The rear end of a mining truck's dump body needs a stiff frame round its underside and flanks, and this is that frame's outer skin; 30 a year. From the ground and the centre plane, the body's shell has its floor underside at 2,970, its sides 2,480 out and lower corners of 420 radius.

The frame fills the last 570 mm of the body and ends at 3,890 on both flanks, under the tail posts. Two upright webs, cut to suit the skin, join it to the shell at front and rear. The hinge lugs, up to 880 kN each, are welded to the front web 500 to 580 out. The truck's frame ends at 2,780 below, and nothing may pass 2,600 to the side. Rock falls past it at every tip.

The hinge forces enter near the middle and have to spread to both flanks, so skin, webs and shell should form a closed box. One plate rolled into a U does it without a seam at the corners.

I set its underside at 2,800, which makes the box 170 deep under the floor and leaves 20 above the truck's frame. The flanks stand 2,585 out, 105 beyond the shell and inside the width limit. A 600 outside radius keeps the box deep round the corner, where it is still about 120.

The plate is 10 mm wear steel of 450 HB, because rock scrapes it on the way out. The large radius lets so hard a plate be rolled cold. Flat, it is about 6.8 m long and 570 wide, and both ends stop square at 3,890.

The part in OpenSCAD (millimetres):

```openscad
// Tail cap.

$fn = 360;

LENGTH = 13790;
NOSE_Y = -7130;
TAIL_Y = NOSE_Y + LENGTH;
FRAME_TOP = 2780;
REST_T = 20;
RIB_X = 2585;
RIB_Z = FRAME_TOP + REST_T;
RIB_R = 600;
RIB_T = 10;
BELT_LOW = 3890;
TAIL_RIB_Y = 6090;

eps = 1;

function arc(x, y, r, from, to) =
    [for (a = [from : 360 / $fn : to]) [x + r * cos(a), y + r * sin(a)]];

// The area within the rib, inset from its outer face, with rounded lower corners.
module rib_area(inset, top) {
    x = RIB_X - inset;
    r = RIB_R - inset;
    polygon(concat(
        [[x, top], [-x, top]],
        arc(r - x, RIB_Z + RIB_R, r, 180, 270),
        arc(x - r, RIB_Z + RIB_R, r, 270, 360)
    ));
}

module rib_wrap(width) {
    rotate([90, 0, 90])
        linear_extrude(width, center = true)
            difference() {
                rib_area(0, BELT_LOW);
                rib_area(RIB_T, BELT_LOW + eps);
            }
}

rib_wrap(TAIL_Y - TAIL_RIB_Y);
```
